600 a year of a housing around the lift motor of a dispensing robot. It travels with the head, and cables and an air hose enter through it. Datum: the middle of the bed's width, the height of the motor's axis, and the back face of the bed that the motor is bolted to.
- Motor: axis 12 to the right of the middle, 56.4 square, 76 long, then a brake of 46 diameter, 29 long. Both have plugs that must stay reachable from behind.
- Bed: 90 wide, top edge 38 above the axis; M3 screws come through it at 31 to each side, 34 above and below.
- Cable chain on the right: middle 94 behind the bed and 5.6 above the axis, 30 x 15 inside; its bracket has M3 holes 25 before and behind the middle.
- A 6 mm air hose leaves on the left, 118 behind the bed.
- The chain's lower run passes 45 below the axis.

Motor and brake together reach 105 behind the bed. The housing is 130 long, which leaves 25 for plugs and bends in the leads. It is a tube open at both ends: the bed closes the front, and a separate lid can close the rear.

One closed section with screw bosses is an extrusion's work, here 6063 with 3 mm walls. Outside it is 90 wide to match the bed and 76 high. Its underside is then 38 below the axis, 7 clear of the chain.

Four bosses of 8 x 8 run the full length, so the M3 threads at both ends need only drilling and tapping. The bosses leave 60 between them, 1.8 clear of the motor above and below.

The right wall has an opening of 36 x 20 for cables and hose, with the bracket's two M3 threads beside it. An 8.5 hole in the left wall lets the hose out.

The part in build123d (millimetres):

```python
"""Motor housing. Origin at the brief's datum, but x runs down, y to the right and z forward: the bed lies at z = 0, in_front() means the left wall and behind() the right one."""

import cmath
import math
from build123d import *

PITCH = {3: 0.5, 4: 0.7, 5: 0.8, 6: 1, 8: 1.25}
TAP_DRILL = {3: 2.5, 4: 3.3, 5: 4.2, 6: 5, 8: 6.8}
LEAD_IN = 0.3
WEB_BACK = -7
BED_W = 90
COLUMN_TOP = 461
X_SEAT_Y = 460
RISER_TOP = 49
Z_BOTTOM = 278
Z_L = 288
Z_MID, Z_SEAT_Y = Z_BOTTOM + Z_L / 2, X_SEAT_Y - RISER_TOP + WEB_BACK
Z_MOTOR = -106
HOUSING_H, HOUSING_L, HOUSING_WALL, HOUSING_BOSS = 76, 130, 3, 8
HOUSING_SCREWS = [(x, y) for x in (-34, 34) for y in (-31, 31)]
HOUSING_INLET, HOUSING_OUTLET = (36, 20), (118, 8.5)  # sizes; behind the bed and diameter
CHAIN_Y = 505
CHAIN_H = 22
CHAIN_PITCH = 20
CHAIN_TURN = 36
CHAIN_X, CHAIN_LOWER, CHAIN_LINKS = -178, 14, 31  # first pin, links that lie on the beam, links in all
CHAIN_EAR = 25
UP = (0, 0, 1)
DOWN = (0, 0, -1)
FRONT = (0, -1, 0)
REAR = (0, 1, 0)
SIDES = -1, 1
HANGS = (Align.CENTER, Align.CENTER, Align.MAX)


def facing(way, points):
    """Places on a face that looks this way."""
    return [Location(Plane(point, z_dir=way)) for point in points]


def plain_holes(d, places, depth):
    with Locations(*places):
        Cylinder(d / 2, depth, align=HANGS, mode=Mode.SUBTRACT)


def chamfered_holes(d, places, depth, mouth=None):
    mouth = mouth or d + 2 * LEAD_IN
    plain_holes(d, places, depth)
    with Locations(*places):
        Cone(d / 2, mouth / 2, (mouth - d) / 2, align=HANGS, mode=Mode.SUBTRACT)


def tapped_holes(size, places, depth):
    plain_holes(size, places, depth)


def blind_tapped_holes(size, places, depth):
    plain_holes(size, places, depth)
    plain_holes(TAP_DRILL[size], places, depth + 2 * PITCH[size])


def on_top(points, z):
    return facing(UP, [(x, y, z) for x, y in points])


def underneath(points, z):
    return facing(DOWN, [(x, y, z) for x, y in points])


def in_front(points, y):
    return facing(FRONT, [(x, y, z) for x, z in points])


def behind(points, y):
    return facing(REAR, [(x, y, z) for x, z in points])


def chain_angles(shift):
    """The turn at each pin of the chain, once the head has moved so far to the right. Bend and upper run reach from the lower run to the head like two arms."""
    bent = round(180 / CHAIN_TURN)
    first = CHAIN_LOWER + math.floor(shift / (2 * CHAIN_PITCH))
    chord, upper = CHAIN_PITCH / math.sin(math.radians(CHAIN_TURN / 2)), (CHAIN_LINKS - first - bent) * CHAIN_PITCH
    start = cmath.rect(chord, math.radians(90 + CHAIN_TURN / 2)) - (CHAIN_LINKS - CHAIN_LOWER - bent) * CHAIN_PITCH
    reach = start + shift - (first - CHAIN_LOWER) * CHAIN_PITCH
    lean = cmath.phase(reach) - math.acos((chord**2 + abs(reach) ** 2 - upper**2) / (2 * chord * abs(reach)))
    leaving = math.degrees(lean) - 90 + CHAIN_TURN / 2
    entering = math.degrees(cmath.phase(reach - cmath.rect(chord, lean))) % 360 - 180 + CHAIN_TURN - leaving
    turns = [0] * first + [leaving, *[CHAIN_TURN] * (bent - 1), entering]
    return [round(turn, 4) + 0.0 for turn in turns + [0] * (CHAIN_LINKS - len(turns))]


def chain_links():
    places = [Pos(CHAIN_X, CHAIN_Y, COLUMN_TOP + CHAIN_H / 2)]
    for turn in chain_angles(0)[1:] + [0]:
        places.append(places[-1] * Pos(CHAIN_PITCH, 0, 0) * Rot(0, -turn, 0))
    return places


*LINKS, LAST_PIN = chain_links()
CHAIN_TOP = round(LAST_PIN.position.Z, 2)
HOUSING_Y, HOUSING_Z = Z_SEAT_Y - WEB_BACK, Z_MID - Z_MOTOR


def housing_section():
    with BuildSketch() as section:
        RectangleRounded(HOUSING_H, BED_W, 2)
        RectangleRounded(HOUSING_H - 2 * HOUSING_WALL, BED_W - 2 * HOUSING_WALL, 1, mode=Mode.SUBTRACT)
        with Locations(*HOUSING_SCREWS):  # screw bosses
            RectangleRounded(HOUSING_BOSS, HOUSING_BOSS, 2)
    return section.sketch


with BuildPart() as housing:
    with BuildSketch():
        add(housing_section())
    extrude(amount=-HOUSING_L)
    with BuildSketch(Plane.XZ.offset(-BED_W / 2)):  # the chain's wires come in here
        with Locations((HOUSING_Z - CHAIN_TOP, HOUSING_Y - CHAIN_Y)):
            RectangleRounded(*HOUSING_INLET[::-1], 3)
    extrude(amount=HOUSING_WALL, mode=Mode.SUBTRACT)
    tapped_holes(3, behind([(HOUSING_Z - CHAIN_TOP, HOUSING_Y - CHAIN_Y + side * CHAIN_EAR) for side in SIDES], BED_W / 2), HOUSING_WALL)
    chamfered_holes(HOUSING_OUTLET[1], in_front([(HOUSING_Z - CHAIN_TOP, -HOUSING_OUTLET[0])], -BED_W / 2), HOUSING_WALL)
    blind_tapped_holes(3, on_top(HOUSING_SCREWS, 0) + underneath(HOUSING_SCREWS, -HOUSING_L), 9)

result = housing.part
```
